It closes the back of the can that holds an ice striker's motor, and carries the rotor's rear bearing. With the motor's axis and the can's rear face as datum, the can is 53 mm across with a bore of 41.6, and the 625 bearing (16 by 5 mm) fills the first 5 mm inside; behind it goes a wave washer that is 0.9 mm high when fitted and presses with 20 N, and the windings begin 6.5 mm in. One cable of 2.5 mm and three of 3.2, with a plug of 7 by 3.2 already on the first, leave 16.5 mm below the axis, through a 2 mm rubber sheet that the robot's body, 4.6 mm behind the can, squeezes to 1.6. More than 13.5 mm to either side of the axis, that face of the body lies at least 21 mm below it. It works in rain, frost and constant hammering; 100 a year.

The bearing must run true to the can, so I turn the spigot and the bearing's seat in one chucking, from 6061 bar. The spigot is 41.56 mm across and 5 long, which locates the cap in the can and stays 1.5 mm clear of the windings.

The seat is 16.02 mm across and 5.9 deep: bearing plus wave washer. The outer ring slides in it, so the washer can take up the play that the blows would otherwise rattle. The floor has a shallow recess, 12 mm across.

The flange is 3 mm thick, which is what the squeezed rubber leaves. A slot of 14 by 8 mm lets the plug and the cables through, and it is opened to the spigot's rim, so the leads have room on the inside. Four M2 screws on a radius of 24.2 mm hold the cap in the can's wall. Their heads are 2 mm high, more than the 1.6 behind the flange, but they stay 15.2 mm to the side and reach only 19 mm below the axis, so they clear the body.

The part in CadQuery (millimetres):

```python
"""Can cap. z runs forward along the motor's axis, with the can's rear face at z = 60; y points up, so the cables leave at -y."""

import cadquery as cq

CLEAR = {2: 2.4, 2.5: 2.9, 3: 3.4, 4: 4.5, 5: 5.5, 6: 6.6, 8: 8.4}  # ISO 273
BEARINGS = {684: (4, 9, 4, 5.6), 625: (5, 16, 5, 8.5), 686: (6, 13, 5, 8.2), 6800: (10, 19, 5, 12.9), 6000: (10, 26, 8, 15.1),
            6804: (20, 32, 7, 23.8), 6805: (25, 37, 7, 28.8)}  # ISO 15 bore, outside, width; inner ring. All have C3 play and a grease for frost
LEAD = 0.4  # lead-in of seats and shaft ends
SLIP = 0.04  # play of a pilot
CAN_R = 26.5
CAN_START = 60
CAN_CAP_T, CAN_CAP_SCREW_R, CAN_LEAD_R, CAN_LEAD_WAY = 3, 24.2, 16.5, (14, 8)  # the Hall plug passes this way, and so do the phases' contacts before they snap into their plug
WAVE = dict(od=15.6, bore=12.8, t=0.2, high=0.9)  # wave washer for a 625, 1.9 high when free
STATOR_STEP_D = 41.6


def housed(size):
    """The bore for a bearing. Only the 684s sit in steel, M6; aluminium shrinks in frost, so there it is G7, and the ring is bonded or slides."""
    return BEARINGS[size][1] + (-0.005 if size == 684 else 0.02)


seat, back, floor, spigot = BEARINGS[625], CAN_START - CAN_CAP_T, CAN_START - WAVE["high"], (STATOR_STEP_D - SLIP) / 2
bore, front = housed(625) / 2, CAN_START + seat[2]

cap = (
    cq.Workplane("XZ")
    .polyline([
        (0, back), (CAN_R - 0.6, back), (CAN_R, back + 0.6), (CAN_R, CAN_START), (spigot, CAN_START),
        (spigot, front - LEAD), (spigot - LEAD, front), (bore + LEAD, front), (bore, front - LEAD),
        (bore, floor), (6, floor), (6, floor - 0.5), (0, floor - 0.5),
    ])
    .close()
    .revolve(360, (0, 0, 0), (0, 1, 0))
)

screws = (
    cq.Workplane("XY", origin=(0, 0, back))
    .polarArray(CAN_CAP_SCREW_R, 45, 360, 4)
    .circle(CLEAR[2] / 2)
    .extrude(CAN_CAP_T)
)
way = (
    cq.Workplane("XY", origin=(0, -CAN_LEAD_R, back))
    .slot2D(*CAN_LEAD_WAY)
    .extrude(CAN_CAP_T + seat[2])
)
rim = (
    cq.Workplane("XY", origin=(0, -CAN_R, CAN_START))
    .box(CAN_LEAD_WAY[0], CAN_R - CAN_LEAD_R, seat[2], centered=(True, False, False))
)  # the way opens the spigot's rim

result = cap.cut(screws).cut(way).cut(rim)
```
